- Two places in each robot, in front of and behind a mast, need a carrier for electronics: 400 a year. Datum: centre of the mounting face, x across, y up, mm.
- Mast: two 25 mm square tubes at x ±55, M4 threads at y ±62.
- Front place: motor driver, 0.42 kg, flange 162 × 97, M4 at (±75, ±30). It sheds its heat through the flange.
- Rear place: circuit board 160 × 96, M3 at (±75, ±43), 6 mm clear of metal.
- Both places: two radar boards, 60 × 18, long side upright, centred at y 44 beyond the left and right edges of the units above. M3 holes 38 apart, 6 mm clear of metal. The left one looks 45° to the left of straight ahead, the right one 45° to the right, so that the four in a robot see all round.
- Dry air inside a closed plastic body.

Front and rear differ only in what is screwed on, so one tray carries both hole patterns and serves both places. The closest holes of the two patterns still have 8 mm of metal between them.

It is laser-cut from 2 mm aluminium, which spreads the driver's heat, and bent twice. Between the bend lines it is 186 mm wide, enough for the 162 mm driver flange, and 140 mm high, which takes the mast screws at y ±62 with their centres 8 mm from the edge.

Each side flange is bent back by 45°, so the bend itself aims the radar and no separate bracket is needed. The flange is 17.5 mm long with its holes 10.5 mm from the bend line, which leaves about 5 mm of metal beyond them.

Holes for clinch nuts (5.4 mm) and press-in standoffs (4.2 mm) are drilled to size after cutting. The units can then be screwed on from one side.

The model, in CadQuery:

```python
"""Electronics tray. One in front of the mast carries the driver, one behind it the power board. y is up, and the face that carries the units is z = 0, with the mast behind it at -z; each flange slants toward the mast and carries a radar."""

import math

import cadquery as cq

SIDES = (1, -1)  # +x and -x, and likewise up (+y) and down
MAST_X = 55
TRAY = 2
TRAY_HALF = 93
TRAY_HEIGHT = 140
TRAY_FLANGE = 17.5
TRAY_BEND = 45
TRAY_SCREW_Z = 62
TRAY_SCREWS = [(x * MAST_X, z * TRAY_SCREW_Z) for x in SIDES for z in SIDES]
MOUNT_X = 75
DRIVER_SCREWS = [(x * MOUNT_X, z * 30) for x in SIDES for z in SIDES]
POWER_SCREWS = [(x * MOUNT_X, z * 43) for x in SIDES for z in SIDES]
RADAR_Z = 44
RADAR_SEAT = 10.5
RADAR_SCREWS = [(x * 19, 0) for x in SIDES]
CLEAR = {2: 2.4, 3: 3.4, 4: 4.5, 5: 5.5, 6: 6.6, 8: 9, 10: 11}
STANDOFF_D = 4.2
CLINCH_D = 5.4

bend = math.radians(TRAY_BEND)
TRAY_KNEE, TRAY_WAY = cq.Vector(TRAY_HALF, 0, -TRAY / 2), cq.Vector(math.cos(bend), 0, -math.sin(bend))
TRAY_OUT = cq.Vector(math.sin(bend), 0, math.cos(bend))  # square to the flange, away from the mast

# The section's +x half, from the knee on the front face round to the knee on the back
miter = TRAY / 2 * math.tan(bend / 2)
tip = TRAY_KNEE + TRAY_WAY * TRAY_FLANGE
front_tip, back_tip = tip + TRAY_OUT * (TRAY / 2), tip - TRAY_OUT * (TRAY / 2)
half = [
    (TRAY_HALF + miter, 0),
    (front_tip.x, front_tip.z),
    (back_tip.x, back_tip.z),
    (TRAY_HALF - miter, -TRAY),
]

tray = (
    cq.Workplane("XZ")
    .polyline(half + [(-x, z) for x, z in half[::-1]])
    .close()
    .extrude(TRAY_HEIGHT / 2, both=True)
    .faces("+Z").edges("|Y").fillet(2 * TRAY)
    .faces("-Z").edges("|Y").fillet(TRAY)
)

for diameter, places in ((CLEAR[4], TRAY_SCREWS), (CLINCH_D, DRIVER_SCREWS), (STANDOFF_D, POWER_SCREWS)):
    tray = tray.copyWorkplane(cq.Workplane("XY")).pushPoints(places).hole(diameter)

radar_seat = cq.Plane(
    origin=TRAY_KNEE + TRAY_WAY * RADAR_SEAT + TRAY_OUT * (TRAY / 2),
    xDir=(0, 1, 0),
    normal=TRAY_OUT,
)
radar_bores = (
    cq.Workplane(radar_seat)
    .pushPoints([(RADAR_Z + x, y) for x, y in RADAR_SCREWS])
    .circle(STANDOFF_D / 2)
    .extrude(2 * TRAY, both=True)
)

result = tray.cut(radar_bores).cut(radar_bores.mirror("YZ"))
```
